- Gives an M24 eye bolt (DIN 580, 36 mm shank) something to hold in the deck of a welded steel cart chassis.
- Datum: the eye bolt's axis and the deck's underside. The deck is 10 mm plate with a 26 mm hole on that axis.
- A 15 mm upright web runs under the deck, its near face 57.5 mm from the axis.
- Another web, square to the first, stands 52 mm from the axis at the tightest place. The lower plate is 122 mm below the deck.
- On top of the deck, at two of the four eyes, a welded bar 30 mm high runs along the web, its near face 30 mm from the axis. The roller rail on it reaches 70 mm above the deck, 42.5 mm from the axis.
- Load: the empty cart weighs 2,500 kg. Count only two of four eyes as carrying, so 12.3 kN upward each, with slings at up to 45°.
- Indoors, painted with the chassis.
- 40 a year.

The deck is too thin to hold an M24 thread, so the eye needs a thick nut welded beneath it. The shank has 26 mm left below the deck. I make the pad 25 thick, so the whole thickness is engaged. At 12.3 kN the thread sees about 12,300 / (π × 22 × 25) = 7 MPa in shear.

The pad is 115 long, centred on the brief's axis, which brings its end exactly against the web at 57.5. It can then be welded to both deck and web. The lift presses the pad up against the deck, and the weld to the web takes part of it straight there, so the deck doesn't bend under all of it. Across that it is 80 wide. The 12 mm left to the other web at the tightest place is too narrow for a MAG torch, so that edge stays unwelded there. The opposite edge alone, 95 mm straight with a 4 mm throat, sees 12,300 / (95 × 4) = 32 MPa on average from the sideways pull of a 45° sling.

It is laser-cut from S355 plate, which welds well to the chassis. The M24 thread is cut after welding, so heat and spatter can't spoil it, and is masked for painting.

On the brief's axis, the eye can't be screwed home at two of the four places. Its ring is 90 mm across and needs 45 mm all round to turn, but the bar on the deck is 30 mm from that axis. So the pad's hole is 20 mm further from the upright web, 77.5 mm from it. The bar is then 50 mm from the eye, and the ring passes it with 5 mm to spare. I ask the deck's designer to move the 26 mm holes by the same 20 mm at all four eyes, so that one pad serves them all; at the opposite web it is turned half round.

The hole is now 20 mm off the middle of the 95 mm weld, and 40 mm to its side. Seen from above, a sling toward the cart's middle pulls at about 45° to that weld, so 0.71 of the pull is square to it and 0.71 along it, and both twist the pad the same way. That gives 0.71 × 32.4 × (1 + 6 × (20 + 40) / 95) = 110 MPa square to the weld at its nearer end. With the 23 MPa along it, that makes 112 MPa, just under a third of S355's yield. No one may lift on an eye whose collar doesn't sit on the deck.

The part in build123d (millimetres):

```python
"""Lifting pad, about its own middle. z = 0 is its lower face; the deck's underside is at z = 25. Its length, along y, runs to the web at y = 57.5."""

from functools import cache
from build123d import *

PAD_T = 25
LIFTING_PAD = (80, 115)
LIFTING_HOLE_AT = (0, -20)  # away from the web, so that the eye's ring turns clear of the bar on the deck
CENTRE = [(0, 0)]
CUT = Mode.SUBTRACT


def boss(d, start, end, spots=CENTRE, plane=Plane.XY, mode=Mode.ADD):
    """Cylinders at spots of a plane, from start to end along its normal."""
    with Locations(*[plane.location * Pos(u, v, (start + end) / 2) for u, v in spots]):
        Cylinder(d / 2, abs(end - start), mode=mode)


def holes(d, start, end, spots=CENTRE, plane=Plane.XY):
    boss(d, start, end, spots, plane, CUT)


def panel(width, height, radius=0, at=(0, 0), plane=Plane.XY):
    with BuildSketch(plane) as outline:
        with Locations(at):
            RectangleRounded(width, height, radius) if radius else Rectangle(width, height)
    return outline.sketch


@cache
def make_lifting_pad():
    with BuildPart() as pad:
        extrude(panel(*LIFTING_PAD, 10), PAD_T)
        holes(24, 0, PAD_T, [LIFTING_HOLE_AT])
    return pad.part


result = make_lifting_pad()
```
